We need a carrier that hangs the pump motor under the roof of a dry housing.

Datum: pump axis; z = 0 at the top of the motor's flange, up positive, mm. The flange is a disc 48 across, with a neck 28 across that rises through the roof. Four M4 screws on a 38 circle, at 45° to the housing's sides, come from above and pass through your part and the disc into the motor. The housing offers four bosses 7.5 across, at x, y = ±24.5, with their faces at z = 2; they take 3.5 screws from below. The motor is 57 across, and these screws must be reachable beside it.

The motor weighs 1.05 kg. A dropped parcel loads it with 40 g, about 410 N downward. Peak torque is 0.4 N m. The neck is centred by the roof, not by your part. Dry air, warm, 20,000 a year.

A flat plate joins the two screw patterns. The space between disc and bosses is 2 mm, so that is its thickness. It stays dry, so galvanised sheet is enough and cheaper than stainless. It is stamped: screw holes first, then the centre hole and outline.

It is 61 mm square with 6 mm corners, which leaves 4 mm of steel round each corner hole. The corner screws lie 34.6 mm from the axis, so their heads pass the 28.5 mm radius of the motor.

In a drop each corner carries about 103 N at 15.6 mm from the motor screw. Across the 44 mm of sheet beside that screw's hole this bends it at 1,610 / 29 = about 55 MPa, well under the steel's yield.

The centre hole is 28.5 mm, and the screw holes are 4 and 4.5 mm. That clearance leaves the roof to centre the neck.

The part in build123d (millimetres):

```python
"""Pump plate. Hangs the motor and its flange under the hood's roof."""

import math
from build123d import *

PUMP_PCD = 38
PLATE_T = 2
PLATE_SCREW = 24.5
PLATE_CORNER = 6
NECK_D = 28
PLATE_HOLE = NECK_D + 0.5


def four(x, y):
    return [(x, y), (-x, y), (-x, -y), (x, -y)]


def polar(r, degrees):
    return r * math.cos(math.radians(degrees)), r * math.sin(math.radians(degrees))


def pump_screws():
    return [polar(PUMP_PCD / 2, 45 + 90 * k) for k in range(4)]


with BuildPart() as plate:
    with BuildSketch():
        RectangleRounded(2 * (PLATE_SCREW + PLATE_CORNER), 2 * (PLATE_SCREW + PLATE_CORNER), PLATE_CORNER)
        Circle(PLATE_HOLE / 2, mode=Mode.SUBTRACT)
        with Locations(four(PLATE_SCREW, PLATE_SCREW)):
            Circle(2, mode=Mode.SUBTRACT)
        with Locations(pump_screws()):
            Circle(4.5 / 2, mode=Mode.SUBTRACT)
    extrude(amount=PLATE_T)

result = plate.part
```
